For a drone's lift-out battery, about 17 kg: the piece between its case and its top cover, which also carries the power socket.

Datum: the case's upper edge, at the pack's centre.
- The case is 268 x 116 mm. Each short end has an upright groove, 30 wide and 8 deep. Four M4 screws join cover, deck and case at 127 and 51 mm from the centre lines, with liquid gasket in both joints.
- The aircraft's guides slide up these grooves, and the pack hangs on their tops, 16 mm wide, at datum height. A hard landing makes that 2 g in all.
- The top cover is 270 x 118 mm, with a nose 92 wide that reaches 102 ahead. Close both from below.
- The manager, 190 x 84 mm, stands 17 mm up through the middle, with leads 109 mm out.
- The socket, 50 x 18 mm, hangs 82 ahead with its flange at 32 up. It floats 1.5 mm each way, on screws 33 mm either side.
- It must not feed a cell fire. 2,000 a year.

The deck does three jobs: it shuts the grooves and the nose, it bears the pack on the guides, and it holds the socket. One moulding in flame-rated PC-ABS does all three, and insulates next to the power contacts.

The plate is 3 mm thick and follows the top cover's outline, 270 x 118 mm plus the nose. At 2 g the pack presses with 17 x 19.6 = 333 N, half on each guide. That lands where the deck bridges the groove, under the cover's wall, which stiffens it. A 234 x 102 mm opening lets the manager and its leads through.

The socket hangs in a well with 2 mm walls, 32 mm high. It measures 53 x 21 mm at the top, which is the socket plus 1.5 mm all round, and widens downward by 1° of draft. A post on each side takes its screws. The well and the posts rise from the plate, so the mould needs no slides.

The part in FreeCAD (millimetres):

```python
"""Battery deck. Shuts the grooves and the nose from below, and rests on the guides. The socket hangs in its well.
The datum, the case's upper edge, lies at z = 545 here; -y is ahead."""

import FreeCAD as App
import Part
from FreeCAD import Vector
from math import radians, sqrt, tan

LEFT = 1
RIGHT = -1
SIDES = (LEFT, RIGHT)
DRAFT = 1  # on moulded and cast walls
BATTERY_W = 268
BATTERY_D = 116
BATTERY_Z = (272, 304, 548, 596)
BATTERY_SCREWS = [(x, y) for x in (-127, 127) for y in (-51, 51)]
DECK_T = 3
CASE_TOP = BATTERY_Z[2] - DECK_T
CLEAR = {2.5: 2.9, 3: 3.4, 4: 4.5, 5: 5.5, 6: 6.6, 8: 9}


def slope(angle):
    return tan(radians(angle))


def oblong(w, h, r, at=(0, 0), z=0):
    """Wire of a rectangle with rounded corners, centred on at."""
    x0, x1 = at[0] - w / 2, at[0] + w / 2
    y0, y1 = at[1] - h / 2, at[1] + h / 2
    m = r * (1 - sqrt(0.5))
    corners = [
        [(x1 - r, y0), (x1 - m, y0 + m), (x1, y0 + r)],
        [(x1, y1 - r), (x1 - m, y1 - m), (x1 - r, y1)],
        [(x0 + r, y1), (x0 + m, y1 - m), (x0, y1 - r)],
        [(x0, y0 + r), (x0 + m, y0 + m), (x0 + r, y0)],
    ]
    arcs = [[Vector(x, y, z) for x, y in corner] for corner in corners]
    edges = []
    for k, (start, middle, end) in enumerate(arcs):
        edges.append(Part.Arc(start, middle, end).toShape())
        edges.append(Part.LineSegment(end, arcs[(k + 1) % 4][0]).toShape())
    return Part.Wire(edges)


def prism(w, h, r, start, end, at=(0, 0), draft=0):
    """The oblong drawn from start to end along z; with draft it narrows on the way."""
    base = oblong(w, h, r, at, start)
    if not draft:
        return Part.Face(base).extrude(Vector(0, 0, end - start))
    inset = abs(end - start) * slope(draft)
    return Part.makeLoft([base, oblong(w - 2 * inset, h - 2 * inset, r - inset, at, end)], True, True)


PLUG_Y, PLUG_W, NOSE_END, WELL_TOP = -82, 92, -102, 577
CONTACTS, FLOAT = (50, 18), 1.5  # the body of plug and socket; the socket floats twice as far as the guides let the pack stray
WELL = tuple(size + 2 * FLOAT for size in CONTACTS)
PLUG_SCREWS = [(s * 33, PLUG_Y) for s in SIDES]


def plug_well(wall=0):
    return prism(WELL[0] + 2 * wall, WELL[1] + 2 * wall, 3 + wall, WELL_TOP, CASE_TOP, (0, PLUG_Y), -DRAFT)


CELL_PACK = (234, 108, 232)

body = prism(BATTERY_W + 2, BATTERY_D + 2, 6, CASE_TOP, BATTERY_Z[2])
nose = prism(PLUG_W, -NOSE_END, 6, CASE_TOP, BATTERY_Z[2], (0, NOSE_END / 2))
deck = body.fuse(nose).removeSplitter()
deck = deck.fuse(plug_well(2)).removeSplitter()
bosses = [prism(11, 7.5, 3.5, WELL_TOP, BATTERY_Z[2], (x - 1.7 * x / abs(x), y), -0.6) for x, y in PLUG_SCREWS]
deck = deck.multiFuse(bosses).removeSplitter()

deck = deck.cut(plug_well())
deck = deck.cut(prism(CELL_PACK[0], CELL_PACK[1] - 6, 6, CASE_TOP, BATTERY_Z[2]))
depth = WELL_TOP - BATTERY_Z[2]
for x, y in PLUG_SCREWS:
    deck = deck.cut(Part.makeCone(3.5 / 2, 3.5 / 2 - depth * slope(0.55), depth, Vector(x, y, WELL_TOP), Vector(0, 0, -1)))
for x, y in BATTERY_SCREWS:
    deck = deck.cut(Part.makeCylinder(CLEAR[4] / 2, DECK_T, Vector(x, y, CASE_TOP)))

result = deck.removeSplitter()
Part.show(result)
```
